In an automatic screwdriving machine, a sliding carriage with the screw noses comes down and must always halt at the same height. This part holds the bolt that it lands on.

- Datum: the column's front face, and the midpoint between two M5 threaded holes in it, 32 mm apart on a level line. The column is 10 mm thick.
- The bolt is an M8 x 80 hexagon bolt, threaded over its full length and pointing up, its axis 29 mm ahead of the face and above the midpoint. A thin nut, 13 across flats, locks it.
- The carriage's underside halts 35.7 mm above the hole line, and this height must be adjustable.
- Load: up to 50 N at rest, after 1 kg has landed at 0.3 m/s.
- A rail's end stop stands 23.5 mm to the left of the midpoint.
- Dry indoor bench; 150 a year.

The bolt does the adjusting, so the part is a plain block with a thread: 44 wide, 37 deep and 15 high, milled from 6061-T6. The 15 mm height gives the M8 thread 12 turns. The depth leaves 4 mm of metal in front of it.

The load hangs 29 mm ahead of the column and tips the block about its lower edge. The two M5 screws sit 7.5 mm above that edge and share 50 x 29 / 7.5 = 193 N, which is small for them. The peak at landing is higher and still to be tested. They run through the full depth, with their heads sunk in the front, where a key reaches them. At 16 mm either side they leave at least 7.5 mm of metal to the bolt's thread.

The left end stops 1.5 mm short of the rail's end stop. All the cuts are straight and the holes come from two directions, so it is a quick piece at this volume.

The model, in CadQuery:

```python
"""Nose stop. The origin lies on the column's face, 7.5 mm below the midpoint between its two threaded holes; z points up and -y to the front."""

import cadquery as cq

SIDES = (-1, 1)
CLEARANCE = {3: 3.4, 4: 4.5, 5: 5.5, 6: 6.6}
COUNTERBORE = {3: (6.5, 3.5), 4: (8, 4.5), 5: (9, 5.5)}
plate = 10
block_h = 24
link_y = -block_h - plate / 2
nose_stop_w = 44
nose_stop_d = 37
nose_stop_h = 15
nose_stop_screw_x = 16

result = (
    cq.Workplane("XY", origin=(0, -nose_stop_d, 0))
    .box(nose_stop_w, nose_stop_d, nose_stop_h, centered=(True, False, False))
    .faces("<Y")
    .workplane(centerOption="CenterOfMass")
    .pushPoints([(s * nose_stop_screw_x, 0) for s in SIDES])
    .cboreHole(CLEARANCE[5], *COUNTERBORE[5])
    .faces(">Z")
    .workplane(origin=(0, link_y, nose_stop_h))
    .hole(8)
)
```
